Hollow shaft of a vacuum rotary unit, 300 a year; heights from its lower end. A gripper collar slides over a 25.4 mm spigot until its face is at 13. Its two opposite 3.8 mm pins, at 5.5, must hook in by hand and may rise 2 mm on the way. A clamping ring, M30x1 with a 25.5 mm bore below its thread, works between 19.5 and 24.2 and needs an upper stop at 19.5. An O-ring in that bore, squeezed by 0.3 mm, seals on the spigot and slides over the bayonet when the ring goes on.

Bearings of 25 mm bore, inner rings 27 mm outside, sit at 27 to 31 and 71.7 to 75.7. Seals run on 24.9 mm at 35 to 37 and 68 to 70. Between them 60 m³/h must leave sideways, round height 51.

On top, at 75.7, sits a disc with a 19.96 mm hub, 5 mm long, with an O-ring and four M4 threads on an 11 mm circle. The robot's wrist holds this disc by its upper face, at 83.5, and so carries the shaft; the housing and its hose only ride on the bearings. The load is 250 N sideways, 80 mm under the gripper's face, reversing, plus 5 Nm.

Four windows of 6.5 x 18 mm let the air out, 432 mm² against 302 mm² in the spigot's 19.6 mm bore. They are also where the shaft bends: 31 Nm on the four posts left gives about 100 MPa nominal. That is too much for reversed load in aluminium, so I use 420 bar, bought hardened and tempered, with a yield of 600 MPa.

It is turned from both ends, then milled and drilled; bearing seats and seal lands are ground. Round the windows the shaft is relieved to 24.4 mm, so their edges can't cut a seal as it passes.

The bayonet slots are 4 mm wide and turn through 50°. At full diameter their outer edges could cut the ring's O-ring, which springs 0.3 mm inward as it passes. So round each slot the spigot is milled back to an arc of 27 mm diameter, 1.5 mm off centre, which puts the edges 0.4 to 0.7 mm down, out of the O-ring's reach. Between the two reliefs, lands of nearly 60° keep the full 25.4 mm and guide collar and ring; relieved all round, the spigot would let the ring drop sideways and press its O-ring onto the edges. The run falls 0.3 mm toward the notch. At about 2° that is too little to slide a half-turned gripper home against friction; the ring's drag does that as it is tightened, and a gripper clamped half-way would have to climb to turn out.

The spigot's thicker wall, 2.9 mm, carries the hooks; the relief leaves 2.3 mm of it at the notches. The side load's 18 Nm at the pins puts some 830 N on one notch, about 95 MPa under the pin, before the ring's clamping force. A 4.5 mm web under the top pocket takes the heads of four M4 screws that pull the disc down. The end face of the M30 thread is the ring's stop.

The model, in CadQuery:

```python
"""Shaft. Origin at the spigot's end; the bayonet's notches face -Y and +Y."""

import math

import cadquery as cq

LENGTH = 83.5
SEAT_Z = 13  # a locked gripper's face, 70.5 under the robot face
EDGE = 0.3
LEAD_IN = 0.5
SEAL_LEAD, SEAL_LEAD_RISE = 0.8, 0.3  # 20 degree lead-in for seals
BEARING_BORE = 25
BEARING_W = 4
BEARING_INNER_D = 27
JOURNAL_D = BEARING_BORE + 0.01  # k5, ground: the inner rings turn under the hose's pull
RING_T = 10.5
RING_Z = 14.8  # its clamping face; 1.8 turns bring it down to SEAT_Z
RING_LIFT, RING_GAP = 0.6, 0.6  # travel up to the shaft's shoulder, and what is then left under the housing's lower disc
RING_THREAD = 30
RING_FLOOR = 4.1
TOP_DISC_T = 6.5
TOP_DISC_Z = LENGTH - TOP_DISC_T
SCREWS = 4
BOSS_H = 1.3
PILOT_D = 20
HUB_L = 5
CENTRE_CIRCLE = 11
CENTRE_HOLE = 4.3  # close fit: the screws also clock the bayonet to the robot face
SHAFT_TOP = TOP_DISC_Z - BOSS_H
UPPER_BEARING_Z = SHAFT_TOP - BEARING_W
LOWER_DISC_Z = RING_Z + RING_T + RING_LIFT + RING_GAP
LOWER_BEARING_Z = LOWER_DISC_Z + LEAD_IN
SEAL_LAND_D = 24.9  # on the shaft, ground; the lower bearing passes over it
SPIGOT_D = 25.4
SLOT_W, NOTCH_Z = 4, 5.5
BAYONET_TURN, ENTRY_FLARE = 50, 1  # tightening the ring drags the gripper toward the notches
RUN_Z0, RUN_Z1 = 6.9, 7.2  # the pins pass along the run clear of the released ring; it falls toward the notch, so a gripper that is clamped half-way can't turn out
RUN_L, RUN_FLOOR = 8.3, 7  # the run as seen along the notch
ENTRY_H = RUN_Z1 + SLOT_W / 2
RELIEF_D, RELIEF_OFFSET = 27, 1.5  # an arc off centre round each slot: its edges lie 0.4 to 0.7 down, and the ring's O-ring reaches 0.3
RELIEF_H = ENTRY_H + EDGE
SHAFT_BORE = 22  # 380 mm2
SPIGOT_BORE, BORE_RISE_L = 19.6, 3  # 302 mm2; the thicker wall carries the bayonet's hooks and the web
THREAD_Z0 = RING_Z + RING_LIFT + RING_FLOOR
THREAD_L, THREAD_CHAMFER, THREAD_ROOT = 4.7, 0.7, 0.4
UNDERCUT_D, UNDERCUT_W = 24.7, 0.8  # for the wheel, at the lower bearing's shoulder
WAIST_D, WAIST_Z0, WAIST_Z1 = 24.4, 39, 65  # keeps the windows' edges off the seals
WINDOWS, WINDOW_W, WINDOW_H, WINDOW_Z = 4, 6.5, 18, 51  # 430 mm2
MOUTH_D = 20.9  # lead-in for the hub's O-ring; clears the hub's root
HUB_GAP = 0.3  # the disc seats on the shaft's end, not on the web
WEB_T = 4.5
WEB_Z1 = SHAFT_TOP - HUB_L - HUB_GAP
WEB_Z0 = WEB_Z1 - WEB_T


def turned(outline):
    """A turned piece, from the corners of its half section as (diameter, z)."""
    return cq.Workplane("XZ").polyline([(d / 2, z) for d, z in outline]).close().revolve(360, (0, 0), (0, 1))


def about_z(tool, angle):
    return tool.rotate((0, 0, 0), (0, 0, 1), angle)


THREAD_Z1, THREAD_END_D = THREAD_Z0 + THREAD_L, RING_THREAD - 2 * THREAD_CHAMFER
SHAFT_NOSE = [(JOURNAL_D - 2 * SEAL_LEAD_RISE, SHAFT_TOP), (JOURNAL_D, SHAFT_TOP - SEAL_LEAD)]
SHAFT_MIDDLE = [  # between the bearing seats: seal land, waist, seal land
    (JOURNAL_D, UPPER_BEARING_Z), (SEAL_LAND_D, UPPER_BEARING_Z - EDGE), (SEAL_LAND_D, WAIST_Z1 + SEAL_LEAD), (WAIST_D, WAIST_Z1),
    (WAIST_D, WAIST_Z0), (SEAL_LAND_D, WAIST_Z0 - SEAL_LEAD), (SEAL_LAND_D, LOWER_BEARING_Z + BEARING_W + EDGE), (JOURNAL_D, LOWER_BEARING_Z + BEARING_W)]
SHAFT_NECK = [  # the lower inner ring's shoulder, down to the thread
    (JOURNAL_D, LOWER_BEARING_Z), (BEARING_INNER_D, LOWER_BEARING_Z), (BEARING_INNER_D, THREAD_Z1), (THREAD_END_D, THREAD_Z1), (RING_THREAD, THREAD_Z1 - THREAD_CHAMFER)]
SHAFT_LOWER = [  # from the spigot's end up to the thread, whose end face stops the locking ring
    (SPIGOT_D - 2 * LEAD_IN, 0), (SPIGOT_D, LEAD_IN), (SPIGOT_D, THREAD_Z0), (THREAD_END_D, THREAD_Z0), (RING_THREAD, THREAD_Z0 + THREAD_CHAMFER)]
SHAFT_POCKET = [(MOUTH_D, SHAFT_TOP), (PILOT_D, SHAFT_TOP - SEAL_LEAD - EDGE), (PILOT_D, WEB_Z1)]
SHAFT_PASSAGE = [(SPIGOT_BORE + 2 * EDGE, 0), (SPIGOT_BORE, EDGE), (SPIGOT_BORE, SEAT_Z - BORE_RISE_L / 2), (SHAFT_BORE, SEAT_Z + BORE_RISE_L / 2),
                 (SHAFT_BORE, WEB_Z0 - BORE_RISE_L - 1), (SPIGOT_BORE, WEB_Z0 - 1), (SPIGOT_BORE, WEB_Z0)]
SPIGOT_RELIEF = [  # what is cut away, about the relief's own axis; it runs out upward as a lead-in for the O-ring
    (RELIEF_D, -LEAD_IN), (RELIEF_D, RELIEF_H), (RELIEF_D + 6 * SEAL_LEAD_RISE, RELIEF_H + 3 * SEAL_LEAD), (RELIEF_D + 6 * SEAL_LEAD_RISE, -LEAD_IN)]

shaft = turned([*SHAFT_NOSE, *SHAFT_MIDDLE, *SHAFT_NECK, *SHAFT_LOWER[::-1], *SHAFT_PASSAGE, (0, WEB_Z0), (0, WEB_Z1), *SHAFT_POCKET[::-1]])
root = cq.selectors.BoxSelector(
    (-SPIGOT_D / 2 - 0.1, -SPIGOT_D / 2 - 0.1, THREAD_Z0 - 0.1), (SPIGOT_D / 2 + 0.1, SPIGOT_D / 2 + 0.1, THREAD_Z0 + 0.1), boundingbox=True)
shaft = shaft.edges(root).fillet(THREAD_ROOT)

undercut = cq.Workplane("XY", origin=(0, 0, LOWER_BEARING_Z)).circle(BEARING_INNER_D / 2).circle(UNDERCUT_D / 2).extrude(UNDERCUT_W)
shaft = shaft.cut(undercut)

window = cq.Workplane("XZ", origin=(0, 0, WINDOW_Z)).slot2D(WINDOW_H, WINDOW_W, 90).extrude(BEARING_BORE)
for k in range(WINDOWS):
    shaft = shaft.cut(about_z(window, k * 360 / WINDOWS))

# bayonet: the reliefs, the entries, then run and notch
relief = turned(SPIGOT_RELIEF).translate((RELIEF_OFFSET, 0, 0))
for turn in (0, 180):
    shaft = shaft.cut(about_z(relief, 90 + BAYONET_TURN / 2 + turn))

entry = (
    cq.Workplane("XZ")
    .polyline([
        (-SLOT_W / 2 - ENTRY_FLARE, 0), (SLOT_W / 2 + ENTRY_FLARE, 0), (SLOT_W / 2, ENTRY_FLARE),
        (SLOT_W / 2, ENTRY_H), (-SLOT_W / 2, ENTRY_H), (-SLOT_W / 2, ENTRY_FLARE)])
    .close()
    .extrude(SPIGOT_D, both=True)
)
shaft = shaft.cut(about_z(entry, BAYONET_TURN))

run_rise = RUN_Z1 - RUN_Z0
run = (
    cq.Workplane("XZ", origin=(0, -RUN_FLOOR, 0))
    .pushPoints([(RUN_L / 2, (RUN_Z0 + RUN_Z1) / 2)])
    .slot2D(math.hypot(RUN_L, run_rise) + SLOT_W, SLOT_W, math.degrees(math.atan2(run_rise, RUN_L)))
    .extrude(SPIGOT_D / 2)
)
notch = (
    cq.Workplane("XZ", origin=(0, -RUN_FLOOR, 0))
    .pushPoints([(0, (RUN_Z0 + NOTCH_Z) / 2)])
    .slot2D(RUN_Z0 - NOTCH_Z + SLOT_W, SLOT_W, 90)
    .extrude(SPIGOT_D / 2)
)
track = run.union(notch)
for turn in (0, 180):
    shaft = shaft.cut(about_z(track, turn))

centre_holes = (
    cq.Workplane("XY", origin=(0, 0, WEB_Z1))
    .polarArray(CENTRE_CIRCLE / 2, 0, 360, SCREWS)
    .circle(CENTRE_HOLE / 2)
    .extrude(-WEB_T)
)
shaft = shaft.cut(centre_holes)

result = shaft
```
